This part joins a robot arm's round foot to the steel column that carries it. The datum is the centre of its upper face.

- Foot: 200 mm across, held by four M8×30 screws on a 170 mm circle at 45° to the column's sides. Each screw passes 14 mm of foot.
- Two 6×16 mm dowels at (0, ±93) locate the foot and stand 7 mm proud.
- Column: 140 mm square tube with 6 mm walls, welded centrally underneath.
- The part rises through a 214 mm square opening with 21 mm corner radii. It must not touch the opening; foam fills the gap.
- An emergency stop puts 500 N m of tilting moment through the foot.
- Indoors, dust and splashes; the upper edge is within reach of hands.
- Needed: 1,000 a year.

Tilting governs. The worst tilt is along a diagonal, where one screw, 85 mm out, pulls against the opposite side: 500 / (2 × 0.085) = 2.9 kN. The threads sit over the inner corners of the column, so this pull goes almost straight into the tube and hardly bends the plate.

S235 welds to the column without trouble. The outline is laser-cut from thick plate, then the top is ground flat to leave 19.8 mm. An M8×30 enters 16 mm, twice its diameter, so the threads can be cut directly in mild steel, right through.

The plate is 204 mm square with 16 mm corners. It supports the whole 200 mm foot and leaves 5 mm all round in the opening. The dowel holes are blind and reamed to 6 mm, deep enough for the 9 mm of pin below the face. The upper edge has a 0.5 mm chamfer for hands.

CAD program (CadQuery, mm):

```python
"""Arm plate. Its lower face lies on z = 0; the brief's datum, the centre of its upper face, is at z = 19.8."""

import cadquery as cq

FOOT_PCD = 170
FOOT_DOWEL_R = 93
PLATE_EDGE = 0.5
ARM_PLATE = 204
ARM_PLATE_T = 19.8
ARM_PLATE_R = 16


def reamed(d, depth):
    """What a reamed hole takes away, from z = 0 down."""
    r = (d - 0.2) / 2
    side = [(d / 2, 0.3), (d / 2, 0.5 - depth), (r, 0.5 - depth), (r, -depth)]
    return (
        cq.Workplane("XZ")
        .polyline([(0, 0.3), *side, (0, -depth - 0.6 * r)])
        .close()
        .revolve(360, (0, 0, 0), (0, 1, 0))
    )


# plate, with its upper edge broken
piece = (
    cq.Workplane("XY")
    .rect(ARM_PLATE, ARM_PLATE)
    .extrude(ARM_PLATE_T)
    .edges("|Z")
    .fillet(ARM_PLATE_R)
    .faces(">Z")
    .edges()
    .chamfer(PLATE_EDGE)
)

# M8 tapped through, at the thread's full diameter
piece = (
    piece.faces(">Z")
    .workplane(origin=(0, 0, ARM_PLATE_T))
    .polarArray(FOOT_PCD / 2, 45, 360, 4)
    .hole(8)
)

# dowel holes
dowel = reamed(6, 11)
for y in (FOOT_DOWEL_R, -FOOT_DOWEL_R):
    piece = piece.cut(dowel.translate((0, y, ARM_PLATE_T)))

result = piece
```
